- Keeps the inner rings of two angular contact bearings 7207 apart on a grinding wheel's spindle. The bearings are mounted back to back.
- Spindle: 35.01 mm diameter. The facing ends of the inner rings are 20 mm apart, and their shoulders are about 46.8 mm across.
- A second spacer, 20 mm long with a bore of 62 mm, lies round this one and parts the outer rings. The bearings' preload was set by their maker and must not change.
- A locknut clamps rings and spacer together; the wheel adds up to 220 N along the spindle.
- Turns with the spindle at 2,156 rpm, in oil, behind seals.
- One per machine, 20 machines a year.

What matters here is length. In a back-to-back pair, an inner spacer shorter than the outer one raises the preload and heats the bearings; a longer one leaves the spindle slack. Both spacers are 20 mm long, and their faces are ground together. They then match each other, even if both are slightly off 20 mm.

The outside is 45 mm, just under the rings' 46.8 mm shoulders. It supports the rings almost fully and stays 8.5 mm clear of the outer spacer, which stands still.

The bore is 35.1 mm. That 0.09 mm of play lets the spacer slide on, and the ground faces, not the bore, decide how it sits. Chamfers of 0.3 mm keep burrs off the faces.

It is a plain ring in compression, so C45 is strong enough unhardened. Turning it from tube saves boring out a solid bar.

The part in build123d (millimetres):

```python
"""Inner spacer."""

from math import ceil, radians, sin, tan
from build123d import *

ADD = Mode.ADD
NOSE_BEARINGS = (-66, -29)
B7207 = (35, 72, 17)


def closed(arcs):
    """The wire through (start, middle, end) arcs, or single points, with straight lines between."""
    edges = []
    for arc, following in zip(arcs, arcs[1:] + arcs[:1]):
        if len(arc) == 3:
            edges.append(Edge.make_three_point_arc(*arc))
        if (arc[-1] - following[0]).length > 1e-6:
            edges.append(Edge.make_line(arc[-1], following[0]))
    return Wire(edges)


def corner(before, point, after, r):
    if not r:
        return (point,)
    a, b = (before - point).normalized(), (after - point).normalized()
    half = radians(a.get_angle(b)) / 2
    return point + a * (r / tan(half)), point + (a + b).normalized() * (r / sin(half) - r), point + b * (r / tan(half))


def outline(corners):
    """A face from corners (u, v) or (u, v, radius)."""
    points = [Vector(*c[:2]) for c in corners]
    return Face(closed([corner(points[k - 1], points[k], points[(k + 1) % len(points)], sum(c[2:])) for k, c in enumerate(corners)]))


def lathe(profile, mode=ADD, place=Location()):
    """Revolves corners (r, z) or (r, z, radius) about the z of place."""
    revolve(place * (Plane.XZ * outline(profile)), Axis(place), mode=mode)


def stepped(start, steps, edge, side):
    """Corners (r, z) along diameters outside (side 1) or inside (-1), with their edges broken; a thread has a lead, and a relief at its shoulder."""
    lands = []
    for k, (d, end, *pitch) in enumerate(steps):
        walls = [0 <= j < len(steps) and side * (steps[j][0] - d) > -0.1 for j in (k - 1, k + 1)]
        if pitch and any(walls):
            width, root = max(ceil(4 * pitch[0]) / 2, 1.5), d - 1.6 * pitch[0] if side > 0 else d + 0.6
            parts = [(root, start, start + width, 0), (d, start + width, end, pitch[0])] if walls[0] else [(d, start, end - width, pitch[0]), (root, end - width, end, 0)]
        else:
            parts = [(d, start, end, sum(pitch))]
        lands, start = lands + parts, end
    corners = []
    for k, (d, low, high, pitch) in enumerate(lands):
        for j, z, way in ((k - 1, low, 1), (k + 1, high, -1)):
            free = not 0 <= j < len(lands)
            drop = d if free else side * (d - lands[j][0]) / 2
            size = 0.75 * pitch if pitch and side > 0 and drop > pitch else edge if free else min(edge, 0.5) * (drop > 0.9 and not pitch)
            corners += [(d / 2 - side * size, z), (d / 2, z + way * size)][::way] if size else [(d / 2, z)]
    return corners


def turned(start, *steps, bore=0, edge=0.5, place=Location()):
    """Diameters along z: from start, each step is (diameter, where it ends); edge is the chamfer at both ends."""
    end = steps[-1][1]
    inside = stepped(start, [(bore, end)], min(edge, 0.5), -1) if bore else [(0, start), (0, end)]
    lathe(stepped(start, steps, edge, 1) + inside[::-1], place=place)


bore = 35.1
d = 45
length = NOSE_BEARINGS[1] - NOSE_BEARINGS[0] - B7207[2]

with BuildPart() as p:
    turned(0, (d, length), bore=bore, edge=0.3)

result = p.part
```
